This part holds the mainspring of a singing bird automaton, drives its train and carries its song cams. We need 200 a year. Heights are from the lower plate's top face; the upper plate is at 30.5 mm.

- Arbor: 6.96 mm journal, with a 12 mm core from 10.6 to 25.
- Spring: 14 x 0.4 x 2000 mm, 0.7 N m at most. Its outer eye takes a 2 mm hook at height 17.75.
- Lid: 1 mm thick, 48.56 mm across, pressed in.
- Gears, module 0.6: a 12-tooth pinion 32.4 mm away (height 22 to 27) and a 32-tooth wheel 38.4 mm away (23 to 26), both with +0.3 profile shift. The wheel must be timed to the song.
- Two song cams: 12 mm bore, stacked from 2.5 to 7.5, held by three M2 screws on a 9.3 mm radius, and fitting one way only.
- A ring cam: 49 mm bore, from 9.5 to 11.

Spring chamber, teeth and cam seats all have to run true to one bore, so I make them in one piece of free-cutting brass: turned, bored from the open end, then hobbed.

The pinion's 32.4 mm distance fixes 96 teeth, cut with -0.3 shift to match. The worst tooth load is 0.7 N m / 28.8 mm = 24 N.

The chamber is 47 mm across and 14.5 high. The spring's 800 mm² fills half of the 1,620 mm² round the core, which is close to the best for turns. The wall is 1.5 mm. A 48.5 mm recess, 1 mm deep, grips the lid.

Below, an 11.96 mm boss centres the song cams and lengthens the bearing to 10 mm. The floor is 1.5 mm, thickened to 3 under a 25 mm pad for the screw threads. These stand at 0, 110 and 230°, so the cams fit one way only. The ring cam sits on a 48.9 mm step, under a small shoulder. A drilled dot on the top face marks the tooth position for timing.

CAD program (build123d, mm):

```python
"""Barrel. Its z = 0 lies 15.5 mm below the lower plate's top face, so each z here is the brief's height plus 15.5."""

from math import acos, atan, atan2, cos, degrees, pi, radians, sin, tan
from build123d import *

def polar(radius, angle, about=(0, 0)):
    return (about[0] + radius * cos(radians(angle)), about[1] + radius * sin(radians(angle)))


def bearing(start, end):
    """Direction from one point to another, in degrees."""
    return degrees(atan2(end[1] - start[1], end[0] - start[0]))


PLAY = 0.04  # running fit, off the shaft
SEAM = 0.05  # gap for solder or glue
EDGE = 0.2  # lead-in chamfer
POSTS = [(0, 0), (0, -35)]
GREAT_MODULE = 0.6
WHEEL_TEETH = 96
CAM_TEETH = 32
SHIFT, BACKLASH, PRESSURE = 0.3, 0.05, 20
CAM_AT = tuple((a + b) / 2 for a, b in zip(*POSTS))
BARREL_AT = polar(GREAT_MODULE * (WHEEL_TEETH + CAM_TEETH) / 2, 150, CAM_AT)
DOT_D = 1
DOT_DEPTH = 0.4
BARREL_DOT = polar(26.4, bearing(BARREL_AT, CAM_AT))
BARREL_D, BARREL_BORE, BOSS_D, BOSS_Z, PAD_D, PAD_Z = 50, 47, 12, 16, 25, 23
CAVITY_Z = 26
CAVITY_H = 14.5
BARREL_FLOOR = 1.5
TEETH_H = 3.5
LID_T = 1
LID_D = 48.5
LID_Z = CAVITY_Z + CAVITY_H
JOURNAL_D = 7
HOOK_Z = CAVITY_Z + CAVITY_H / 2
HOOK_D = 2
CAM_T, CAM_GAP = 1.5, 2
CAM_SCREWS = [polar(9.3, a) for a in (0, 110, 230)]  # uneven, so that the cams go on in phase
PAUSE_CAM_Z = PAD_Z + CAM_GAP
PAUSE_SEAT = 49


def stepped(*steps, start=0, edge=EDGE):
    """Half section of a turned piece from (diameter, top) steps, chamfered at both ends."""
    points, z = [], start
    for d, top in steps:
        points += [(d / 2, z), (d / 2, top)]
        z = top
    (low, _), (high, _) = points[0], points[-1]
    with BuildSketch(Plane.XZ) as section:
        Polygon((0, start), (low - edge, start), (low, start + edge), *points[1:-1], (high, z - edge), (high - edge, z), (0, z), align=None)
    return section.sketch


def toothed(module, teeth, shift=0, helix=0, backlash=BACKLASH):
    """Involute gear outline with a tooth on +x."""
    slant = cos(radians(helix))
    angle = atan(tan(radians(PRESSURE)) / slant)
    pitch_r = module * teeth / slant / 2
    base, tip, root = pitch_r * cos(angle), pitch_r + module * (1 + shift), pitch_r - module * (1.25 - shift)
    thick = (module * (pi / 2 + 2 * shift * tan(radians(PRESSURE))) - backlash) / slant
    low = max(base, root)
    flank = [(r, degrees(thick / 2 / pitch_r + tan(angle) - angle - tan(acos(base / r)) + acos(base / r)))
             for r in (low, (low + tip) / 2, tip)]
    foot, land = flank[0][1], flank[2][1]
    with BuildLine() as tooth:
        for side in (-1, 1):
            ThreePointArc(*[polar(r, side * a) for r, a in flank])
            if root < base:
                Line(polar(root, side * foot), polar(base, side * foot))
        Line(polar(tip, -land), polar(tip, land))
        Line(polar(root, foot), polar(root, 360 / teeth - foot))
    with BuildSketch() as outline:
        make_face([edge.rotate(Axis.Z, 360 * k / teeth) for k in range(teeth) for edge in tooth.edges()])
    return outline.sketch


with BuildPart() as barrel:
    revolve(stepped((BOSS_D - PLAY, PAD_Z), (PAD_D, CAVITY_Z - BARREL_FLOOR), (PAUSE_SEAT - 2 * SEAM, PAUSE_CAM_Z + CAM_T),
                    (BARREL_D, LID_Z), start=BOSS_Z), Axis.Z)
    extrude(Plane.XY.offset(LID_Z + LID_T) * toothed(GREAT_MODULE, WHEEL_TEETH, -SHIFT), -TEETH_H)
    with Locations((0, 0, LID_Z + LID_T)):
        CounterBoreHole(BARREL_BORE / 2, LID_D / 2, LID_T, CAVITY_H + LID_T)
    Hole(JOURNAL_D / 2)
    with Locations(*[(*at, CAVITY_Z) for at in CAM_SCREWS]):
        Hole(1, CAVITY_Z - PAD_Z)
    with Locations(Plane((BARREL_D / 2, 0, HOOK_Z), z_dir=(1, 0, 0))):
        Hole(HOOK_D / 2, 3)
    with Locations((*BARREL_DOT, LID_Z + LID_T)):
        Hole(DOT_D / 2, DOT_DEPTH)

result = barrel.part
```
